Design the fixed frame that joins the handle of a photomask pick to its plate grips. Datum: the plate's near corner, x along the near edge, y along the side edge, mm.
- Side roller: its 3.2 slot sits on an edge at x = -4.5; M2 screw at (-7.1, 11).
- A 6 thick channel piece joins permanently along x = -10, from y = 14 up.
- Handle: 3.0 slot, axis through (-10, -20.5) at 57 degrees to x. Pins of 3 at (-10, -20.5) and (-48.5, -70.6).
- A lever moves in the same slot, below this piece. It turns about (-55.5, -80.4), in a boss of 4 radius behind this piece. It reaches 1 below the axis up to 21 behind the front pin, and 0.9 above it at 35. It must stop 3.5 under that pin.
- A 3 wide bar must land flat at (-23.4, -32.4), at 52 degrees to x.
- Spring hook, 0.4 wire, at (-8.5, -9).
- Above the handle a thumb button comes down: end 12.5 behind the front pin, and stay within 15.5 of the axis. The button's hollow takes a tip up to 18.5, from 10 to 12 behind the pin.

Load: 8.6 N across the plane at (89, 89). Washed weekly. 300 a year.

Everything this piece meets lies in one plane, so it is a flat 3 mm plate, cut by laser; the pin holes, the M2 hole and the spring's eye follow.

The spine is 5.5 mm wide, and the M2 hole leaves 3.5. Bending there is 8.6 x 78 / (3.5 x 3² / 6) = 128 MPa, with twist of 8.6 x 96 = 830 N mm on top. Annealed 304 yields at about 205 MPa and would leave almost nothing for a knock. 17-4PH, aged to 860 MPa, does.

The tang runs back past the second pin, 63 mm behind the first, so the two pins hold it square. Its underside steps up toward the rear to clear the lever. Under the front pin a rounded nose of 3.5 mm radius is the lever's stop. A dip in the top edge slopes 5 degrees to the handle's axis, so the bar lands flat. A short tail stands up above the handle.

The model, in CadQuery:

```python
"""Frame. Its tang is pinned in the handle and is both stops: the link's bar lands in its dip, and the jaw's lever under its front pin."""

import cadquery as cq

SHEET = 3  # this plate's thickness, and the width of the link's bar
BAR_IN, BAR_OUT = 4.5, 10  # the steel's two edges, from the mask's edge
SCREW_D = 2
SCREW_OFF = 7.1
NEAR_ROLLER_Y = 11
NOSE_PIN, HANDLE_ANGLE = (-10, -20.5), 57
TANG_PINS = [(0, 0), (-63, 5)]
PIN_D = 3
PIVOT = (-75, 5.5)
OPEN = 5
LUG_W = (5, 2.2)
TAIL = [(-1.5, 13.5, 40), (-10.2, 15.3, 0.5), (-10.2, 18, 0.5), (-11.8, 18, 0.5), (-12.3, 12, 1), (-10.5, 11, 2)]
WAIST_Y, FRAME_END, THROAT_U = -1, 25.5, -8
KNEE_U = (-21, -35)
TANG_UNDER, TANG_TOP, TANG_EDGE, RAMP = (-0.5, 1.5), 8.5, 3.5, 4
LINK_U = -17.5
LINK_WALL = 2.5
LINK_TOP = 12.3
FRAME_EYE = (10.5, 5)
EYE_D = 1.5
EYE_EDGE = 3.3
HANDLE = cq.Location((*NOSE_PIN, 0), (0, 0, 1), HANDLE_ANGLE)


def on_handle(u, v, *radius):
    """A place on the handle, measured from the mask's corner."""
    x, y, _ = (HANDLE * cq.Location((u, v, 0))).toTuple()[0]
    return (x, y, *radius)


def swung(u, v, angle):
    """Where a place on the jaw's lever goes when it opens so far."""
    turn = cq.Location((*PIVOT, 0), (0, 0, 1), -angle)
    return (turn * cq.Location((u - PIVOT[0], v - PIVOT[1], 0))).toTuple()[0][:2]


def outline(*corners):
    """A sketch through corners (x, y) or (x, y, radius)."""
    points = [c[:2] for c in corners]
    sketch = cq.Sketch().polygon([*points, points[0]])
    for x, y, radius in (c for c in corners if len(c) == 3):
        sketch = sketch.vertices(cq.selectors.NearestToPointSelector((x, y, 0))).fillet(radius).reset()
    return sketch


dip = [(*swung(LINK_U + side * SHEET, LINK_TOP - LINK_WALL, OPEN), 2) for side in (1, -1)]
end, chin = TANG_PINS[1][0] - TANG_EDGE, FRAME_EYE[1] - EYE_EDGE
corners = [*TAIL, (THROAT_U, TAIL[-1][1], 1), (THROAT_U, TANG_TOP, 1), (dip[0][0] + RAMP, TANG_TOP, 2), *dip,
           (dip[1][0] - RAMP, TANG_TOP, 2), (end, TANG_TOP, 2), (end, TANG_UNDER[1], 2), *zip(KNEE_U[::-1], TANG_UNDER[::-1]),
           (-TANG_EDGE - RAMP, TANG_UNDER[0], 2), (-TANG_EDGE, -TANG_EDGE, 2), (TANG_EDGE, -TANG_EDGE, TANG_EDGE),
           (TANG_EDGE, chin, 1), (FRAME_EYE[0] + LUG_W[0] / 2, chin, 1)]
profile = (
    outline((-BAR_IN, 0), (-BAR_IN, FRAME_END, 4.5), (-BAR_OUT, FRAME_END), (-BAR_OUT, WAIST_Y, 8),
            *[on_handle(*c) for c in corners])
    .push([on_handle(*pin) for pin in TANG_PINS]).circle(PIN_D / 2, mode="s").reset()
    .push([on_handle(*FRAME_EYE)]).circle(EYE_D / 2, mode="s").reset()
    .push([(-SCREW_OFF, NEAR_ROLLER_Y)]).circle(SCREW_D / 2, mode="s").reset()
)
frame = cq.Workplane("XY", origin=(0, 0, -SHEET / 2)).placeSketch(profile).extrude(SHEET)

result = frame
```
